A 6.5 mm signal cable leaves a motor's cover upward through a flat boss and is held by a clamp plate. Water must get in neither along the cable nor under the plate. Datum: the boss's top face, on the cable axis.

- Outline of the plate, all of it over the boss: 11.6 × 21 mm, with rear corners rounded to 5.5 mm and front corners to 0.8 mm.
- Bore in the boss: 9 mm across and 5 mm deep. A ferrule on the cable fills its lowest 2 mm.
- Two screws, 15 mm apart along the long side, pass through solid stops on the plate. The stops are 4.4 mm across and hold the plate 0.8 mm above the boss.
- A pull of up to 60 N on the cable presses the ferrule upward.
- Oil mist and splashing water.

The line needs 30,000 a year.

Two leak paths meet at one place, so one NBR moulding closes both: a flat pad under the plate and a sleeve round the cable.

The pad is 1 mm thick and works at 0.8 mm, a squeeze of a fifth set by the stops. It follows the full outline, with 4.4 mm holes for the stops. Only 0.8 mm of rubber remains outside each hole, the narrowest place of the seal.

The sleeve is 2 mm long, in a room 3 mm deep above the ferrule. It tapers from 9.6 mm under the pad to 9.3 mm at its tip, so it enters more easily and is squeezed in the 9 mm bore by 0.15 to 0.3 mm a side. That presses its 6.5 mm hole on the jacket.

A sleeve as long as that room would be too long. Rubber changes its shape but hardly its volume: a 3 mm sleeve would hold 111 mm³, and the room between bore, jacket and ferrule only 91 mm³. Squeezed to 9 mm across, it would grow to 3.6 mm and meet the ferrule while the pad still stood 0.6 mm off the boss. The 2 mm sleeve holds 74 mm³. Squeezed, it is 2.4 mm long, which leaves room for rubber pressed in from the pad. A pull lifts the ferrule by up to 0.6 mm before it bears on the sleeve.

Compression moulding suits the shape, with the mould parted at the pad's top.

CAD program (build123d, mm):

```python
"""Feedback grommet. A flat gasket with a sleeve that is squeezed round the cable in the cover's counterbore."""

import math
from build123d import *

OUTLET_L = 11.6
OUTLET_W = 21
OUTLET_SCREWS = 15
OUTLET_FRONT_R = 0.8
OUTLET_REAR_R = 5.5
PLATE_STOP_D = 4.4
SLEEVE_D = 9
SLEEVE_L = 2  # grows to 2.4 when squeezed, in a room 3 deep above the ferrule
PAD_T = 1
SLEEVE_GRIP = 0.3
FEEDBACK_D = 6.5
DOWN = (Align.CENTER, Align.CENTER, Align.MAX)


def slope(angle):
    return math.tan(math.radians(angle))


def outlet_section(front=OUTLET_L / 2, draft=0):
    """The feedback outlet seen from above, about its cable: square in front, well rounded behind."""
    rear, side = -OUTLET_L / 2, OUTLET_W / 2
    wide = side + (front - rear) * slope(draft)
    with BuildSketch() as section:
        Polygon((rear, -side), (front, -wide), (front, wide), (rear, side), align=None)
        fillet(section.vertices().group_by(Axis.X)[0], OUTLET_REAR_R)
        fillet(section.vertices().group_by(Axis.X)[-1], OUTLET_FRONT_R)
    return section.sketch


with BuildPart() as part:
    with BuildSketch():
        add(outlet_section())
        with GridLocations(0, OUTLET_SCREWS, 1, 2):
            Circle(PLATE_STOP_D / 2, mode=Mode.SUBTRACT)
    extrude(amount=PAD_T)
    Cone((SLEEVE_D + SLEEVE_GRIP) / 2, SLEEVE_D / 2 + SLEEVE_GRIP, SLEEVE_L, align=DOWN)
    Hole(FEEDBACK_D / 2)

result = part.part
```
